Lower half of the joint that lets an operator's console tilt and stay where it is put.

Datum: centre of the flat swivel head below, 78 mm in diameter; x across, y to the rear, z up.

- The head has four M6 threads at x ±16, y ±21, and leads rise through a 30 mm bore in its middle.
- Tilt axis: along x at z 21, an M8 bolt tightened to 2.7 kN.
- The console's yoke has cheeks 91 mm apart inside, with a 1.5 mm friction washer on each side. A spacer tube goes between this part's own sides.
- The yoke's web passes 18 mm above the axis, leaning 10 to 30° to the rear.
- An M5 shoulder screw at y -20, z 21 on the left side stops the tilt.
- The console's case and screen weigh 8 kg, centred up to 190 mm above the axis.

Make 30 a year.

A U-shaped bracket does this in one piece: 5 mm S235, laser cut and folded, 88 mm wide so that a washer fits on each side inside the yoke. The web is 64 mm deep and screwed to the head through four 6.6 mm holes. A 34 mm hole clears the leads.

The cheeks rise 12 mm above the axis. Their rear corners are cut off at a slope. At 30° of lean an uncut corner would reach 26 mm toward the yoke's web, which is only 18 mm away; the cut one reaches 14 mm.

The 8.2 mm pivot holes are drilled in line after folding, because a bend's tolerance would put laser-cut holes out of line. The spacer tube takes the 2.7 kN between the cheeks, so they are not squeezed together. At 5 mm, the left cheek gives the M5 stop screw about six turns of thread. Powder coat is masked where it would spoil the fit.

The model, in FreeCAD:

```python
"""Tilt base."""

import math
import FreeCAD as App
import Part
from FreeCAD import Vector

CABLE_BORE = 30
TILT_W = 88
TILT_T = 5
TILT_Z = 21
TILT_BOLTS = (32, 42)
TILT_STOP = 20
X = Vector(1, 0, 0)


def corners(across, along, centre=(0, 0)):
    return [(centre[0] + i * across / 2, centre[1] + j * along / 2) for i in (-1, 1) for j in (-1, 1)]


def clevis(width, depth, cheek, t):
    """A web with two equal cheeks folded up; cheek: its free corners as (y, height over the web's underside)."""
    half = width / 2 - 2 * t

    def point(x, z):
        return Vector(x, -depth / 2, z)

    def bend(way, r):
        """A quarter circle from the web up to the cheek."""
        s = r * math.sqrt(0.5)
        return Part.Arc(
            point(way * half, 2 * t - r),
            point(way * (half + s), 2 * t - s),
            point(way * (half + r), 2 * t),
        ).toShape()

    edges = [
        Part.LineSegment(point(-half, 0), point(half, 0)).toShape(),
        bend(1, 2 * t),
        Part.LineSegment(point(half + 2 * t, 2 * t), point(half + t, 2 * t)).toShape(),
        bend(1, t),
        Part.LineSegment(point(half, t), point(-half, t)).toShape(),
        bend(-1, t),
        Part.LineSegment(point(-half - t, 2 * t), point(-half - 2 * t, 2 * t)).toShape(),
        bend(-1, 2 * t),
    ]
    web = Part.Face(Part.Wire(edges)).extrude(Vector(0, depth, 0))

    cheeks = []
    for x in (-width / 2, width / 2 - t):
        points = [Vector(x, y, z) for y, z in [(-depth / 2, 2 * t), (depth / 2, 2 * t), *cheek]]
        face = Part.Face(Part.makePolygon(points + points[:1]))
        cheeks.append(face.extrude(X * t))
    return web.fuse(cheeks).removeSplitter()


base = clevis(TILT_W, 64, [(32, 16), (8, TILT_Z + 12), (-26, TILT_Z + 12), (-32, TILT_Z + 6)], TILT_T)

holes = [Part.makeCylinder(6.6 / 2, 2 * TILT_T, Vector(x, y, -TILT_T / 2)) for x, y in corners(*TILT_BOLTS)]
holes.append(Part.makeCylinder((CABLE_BORE + 4) / 2, 2 * TILT_T, Vector(0, 0, -TILT_T / 2)))

for way in (-1, 1):
    holes.append(Part.makeCylinder(8.2 / 2, TILT_T + 2, Vector(way * (TILT_W / 2 + 1), 0, TILT_Z), X * -way))

# threads plain, at the major diameter
holes.append(Part.makeCylinder(5 / 2, TILT_T + 2, Vector(-TILT_W / 2 - 1, -TILT_STOP, TILT_Z), X))

result = base.cut(holes)
Part.show(result)
```
